Spray guns bolt to this part, the outermost turning piece of a painting robot. Heights count from the reducer's output face, on its axis.

- Reducer output: Ø38, six M5 threads 10 deep on a Ø27 circle. Its fixed body, Ø63, ends at −4 and must not be touched.
- Gun face at +11: six M6 threads on a Ø46 circle, and a 5 H7 hole, 6 deep, on the same circle midway between two of them.
- A separate pilot cap, Ø37.5 and 2 thick below the gun face, is pressed into the centre.
- A 4 mm gauge pin enters the rim for zeroing, 3 deep at +6, in line with an M5 thread and 120° clockwise from the 5 H7 hole, seen from the gun.
- 8 kg gun centred 50 in front; 60 N m peak torque.
- It must conduct static charge from gun to reducer, in solvent. 200 yearly.

Bare metal that conducts and does not rust points to stainless steel, and 303 turns and taps well. The piece is a disc, so it is turned and then drilled.

It is Ø60 and 10 mm thick, which gives the M6 threads their full 10 mm and leaves 4 mm outside them. At the back, a thin skirt reaches 2.5 mm over the Ø38 output and centres the flange, still 1.5 mm short of the fixed body.

Six M5 screws hold it from the front. Their heads lie 5.2 mm deep in the 9 mm centre, below the recess for the pilot cap, which then covers them. At 60 N m each screw must hold 60 / (0.0135 × 6) = 740 N by friction. Tightened to 9 N m it clamps with about 9 kN, good for some 1350 N at a friction of 0.15.

The model, in CadQuery:

```python
"""Tool flange. z points toward the gun, and the reducer's output face, from which the brief counts heights, is at z = 77."""

import cadquery as cq

FLANGE_REACH = 88
ZERO_GAUGE = (4, 3)
CUP_OUT_D, CUP_OUT_R, CUP_FACE = 38, 13.5, 77
FLANGE_D = 60
FLANGE_T = 10
FLANGE_CIRCLE = 46
CLEARANCE = {5: 5.5}
COUNTERBORE = {5: 10}


def reamed(d, depth):
    """The cutter of a blind reamed hole that goes down from the origin."""
    drill_d = d - 0.2  # the stock drill, which leaves a reamer its cut
    return (
        cq.Workplane("XZ")
        .polyline([
            (0, 0),
            (d / 2, 0),
            (d / 2, -depth),
            (drill_d / 2, -depth),
            (drill_d / 2, -depth - 0.5),
            (0, -depth - 0.5 - 0.3 * drill_d),
        ])
        .close()
        .revolve(360, (0, 0), (0, 1))
    )


FLANGE_BACK = FLANGE_REACH - FLANGE_T
PILOT_CAP_D, PILOT_CAP_Z = 37.5, FLANGE_REACH - 2
HUB_D, HUB_END = 40, CUP_FACE - 2.5
edge = 0.3

# The lathe profile of (radius, z), with its square outside corners chamfered
profile = [
    (0, CUP_FACE),
    (CUP_OUT_D / 2, CUP_FACE),
    (CUP_OUT_D / 2, HUB_END + edge),
    (CUP_OUT_D / 2 + edge, HUB_END),
    (HUB_D / 2 - edge, HUB_END),
    (HUB_D / 2, HUB_END + edge),
    (HUB_D / 2, FLANGE_BACK),
    (FLANGE_D / 2 - edge, FLANGE_BACK),
    (FLANGE_D / 2, FLANGE_BACK + edge),
    (FLANGE_D / 2, FLANGE_REACH - edge),
    (FLANGE_D / 2 - edge, FLANGE_REACH),
    (PILOT_CAP_D / 2 + edge, FLANGE_REACH),
    (PILOT_CAP_D / 2, FLANGE_REACH - edge),
    (PILOT_CAP_D / 2, PILOT_CAP_Z),
    (0, PILOT_CAP_Z),
]
piece = cq.Workplane("XZ").polyline(profile).close().revolve(360, (0, 0), (0, 1))

# M6 threads through the flange
piece = (
    piece.copyWorkplane(cq.Workplane("XY", origin=(0, 0, FLANGE_REACH)))
    .polarArray(FLANGE_CIRCLE / 2, 0, 360, 6)
    .circle(6 / 2)
    .cutBlind(-FLANGE_T)
)

# M5 screws to the reducer's output
piece = (
    piece.copyWorkplane(cq.Workplane("XY", origin=(0, 0, PILOT_CAP_Z)))
    .polarArray(CUP_OUT_R, 30, 360, 6)
    .cboreHole(CLEARANCE[5], COUNTERBORE[5], 5.2)
)

# Dowel hole in the face and gauge hole in the rim
dowel_hole = reamed(5, 6).translate((0, FLANGE_CIRCLE / 2, FLANGE_REACH))
gauge_hole = (
    reamed(*ZERO_GAUGE)
    .rotate((0, 0, 0), (0, 1, 0), 90)
    .translate((FLANGE_D / 2, 0, FLANGE_REACH - FLANGE_T / 2))
    .rotate((0, 0, 0), (0, 0, 1), -30)
)

result = piece.cut(dowel_hole).cut(gauge_hole)
```
